A cargo drone of 113 kg stands on two bent hoops of 25 mm aluminium tube that lean outward by 15 degrees and would spread on landing; this part ties them together, front and rear, 400 a year. With x across the craft and z up from the part's own axis, the hoops' axes cross that axis at x ±266 mm, and there they run straight along (∓0.18, -0.71, 0.68). Taken at three times the craft's weight, a landing pulls on the part with about 220 N, and grass, mud and water reach it.

The pull is small: 220 N on a tube of 20 x 1.5 mm, which has 87 mm2 of metal, is 2.5 MPa. The size is chosen for stiffness and for welding rather than for that pull. A round tube also resists being bent or twisted when one foot lands first. I take 6061, the same metal as the hoops can have, so that it can be TIG welded to them.

The tube is sawn to 522 mm and both ends are coped with a 25 mm cutter. The copes follow the hoops' slanting direction, not a square crossing, so each end sits closely round the hoop and the weld has no gap to bridge. The two ends mirror each other. The hoops' walls close both ends, and without a vent the air heated inside would blow out through the last of the molten weld and leave a hole or pores there. So a 3 mm hole goes through the wall of the underside, at mid-length; it stays open afterwards and lets water out. At its edge the pull's stress is about three times as high, some 8 MPa, which is still small. Paint follows after welding and covers the joints too.

The model, in build123d:

```python
"""Cross tube."""

from math import radians, tan
from build123d import *

HOOP_D = 25
HOOP_LEAN = 15
FOOT_X = 274
FOOT_Z = 20
HOOP_CORNERS = ((418, 150), (374, FOOT_Z), (212, FOOT_Z), (112, 115))  # y and z of knee, toe, heel and arch
BRACE_D = 20
BRACE_WALL = 1.5
BRACE_Z = 50
VENT_D = 3  # lets out the air that welding heats, and later water
BOTH = (1, -1)


def bore(at, along, d, depth):
    """Takes a round hole out of the part in hand."""
    add(Solid.make_cylinder(d / 2, depth, Plane(at, z_dir=along)), mode=Mode.SUBTRACT)


def on_hoop(y, z):
    """A point of the hoop at +x."""
    return Vector(FOOT_X - (z - FOOT_Z) * tan(radians(HOOP_LEAN)), y, z)


RAMP = on_hoop(*HOOP_CORNERS[3]) - on_hoop(*HOOP_CORNERS[2])
BRACE_END = on_hoop(*HOOP_CORNERS[2]) + RAMP * ((BRACE_Z - FOOT_Z) / RAMP.Z)
BRACE_HALF = round(BRACE_END.X - 5)

with BuildPart() as part:
    with BuildSketch(Plane.YZ):
        Circle(BRACE_D / 2)
        Circle(BRACE_D / 2 - BRACE_WALL, mode=Mode.SUBTRACT)
    extrude(amount=BRACE_HALF, both=True)
    for k in BOTH:  # coped to the hoops
        way = Vector(k * RAMP.X, RAMP.Y, RAMP.Z).normalized()
        bore(Vector(k * BRACE_END.X, 0, 0) - way * 30, way, HOOP_D, 60)
    bore((0, 0, 0), (0, 0, -1), VENT_D, BRACE_D)  # through the underside alone

result = part.part
```
